- 4 a year, two for each solar drone: the innermost ribs of its all-moving tailplane, 22 mm either side of the middle.
- Datum: section nose, y aft, z up, mm.
- Section, the same above and below, as arcs (radius/turn): 2.5/50°, 20/24°, 110/12°, 450/6.85°, then straight.
- Spar tube: 10 diameter at (78, 0).
- Nose strip ends at about y = 3.
- A 0.1 shell lies flush to y = 84 on top and y = 22 underneath.
- Trailing edge: sloped joint, y = 277 on top to 257 below.
- A control horn is bonded flat on one rib's side, from y = 117 to 141 and z = -8.8 to 4. Its rod pulls at (129, -21) with up to 24 N. Both ribs are to be alike.
- Weight this far aft upsets the balance.

The horn settles this one. Its foot covers about 24 × 12 mm behind the spar, where a light rib would be hollow. I leave the web whole, so the horn has some 300 mm² of glue and its pull goes straight into spar and skins. With two such ribs in an aircraft, the added weight is small.

Thickness stays at 2 mm, in spruce with the grain along the chord, and the laser cuts it.

The spar hole is 10.2 mm, which leaves 0.2 mm for glue. The edge steps in by 0.1 mm where the shell lies: on top as far as y = 84, underneath only to y = 22. The rear end is cut on a 20 mm slope to match the trailing edge, which lengthens a joint in a very thin place.

There is no left or right: the plain profile fits either side of the middle.

The part in OpenSCAD (millimetres):

```openscad
// Tail root rib. One of each pair carries the control horn.

$fn = 96;

RIB_T = 2;
SCARF = 20;  // length of the glue joint between a rib and its trailing edge
SKIN_T = 0.1;
GLUE = 0.2;  // play across a bonded seat in a cut or drilled hole; printed seats have it on each side
TAIL_ARCS = [[2.5, 50], [20, 24], [110, 12], [450, 6.85]];  // radius and turn of each arc, from the nose
TAIL_NOSE_Y = 3;
TAIL_EDGE_Y = 277;
TAIL_SHELL_Y = 84;
TAIL_LIP_Y = 22;
TAIL_SPAR_Y = 78;
TAIL_SPAR_D = 10;

STEP = 0.25;  // between the points of a curve
STRAIGHT_Y = 85;  // the arcs have run out straight here

// The point of the aerofoil at station y, moved out along the normal.
// The arcs are tangent; y0, z0 and heading are where arc i starts.
function at(y, side = 1, out = 0, i = 0, y0 = 0, z0 = 0, heading = 90) =
    i == len(TAIL_ARCS)
    ? [y - out * sin(heading), side * (z0 + (y - y0) * tan(heading) + out * cos(heading))]
    : let (
        radius = TAIL_ARCS[i][0],
        next = heading - TAIL_ARCS[i][1],
        y1 = y0 + radius * (sin(heading) - sin(next))
    )
    y > y1
    ? at(y, side, out, i + 1, y1, z0 + radius * (cos(next) - cos(heading)), next)
    : let (h = asin(sin(heading) - (y - y0) / radius))
        [y - out * sin(h), side * (z0 + radius * (cos(h) - cos(heading)) + out * cos(h))];

// One side of the aerofoil between two stations.
function edge(front, rear, side, out = 0) = [
    for (y = [front : STEP : min(rear, STRAIGHT_Y)]) if (y < rear) at(y, side, out),
    at(rear, side, out)
];

// One side of the rib, with the rebate of a leading edge shell that lies flush.
function flank(shell, rear, side) = concat(
    edge(TAIL_NOSE_Y, shell, side, -SKIN_T),
    edge(shell, rear, side)
);

function reversed(points) = [for (i = [len(points) - 1 : -1 : 0]) points[i]];

module outline() {
    difference() {
        // the scarf undercuts the rear edge
        polygon(concat(
            flank(TAIL_LIP_Y, TAIL_EDGE_Y - SCARF, -1),
            reversed(flank(TAIL_SHELL_Y, TAIL_EDGE_Y, 1))
        ));
        translate([TAIL_SPAR_Y, 0])
            circle(d = TAIL_SPAR_D + GLUE);
    }
}

// A flat piece across x.
module plate(thickness) {
    rotate([90, 0, 90])
        linear_extrude(thickness, center = true)
            children();
}

plate(RIB_T) outline();
```
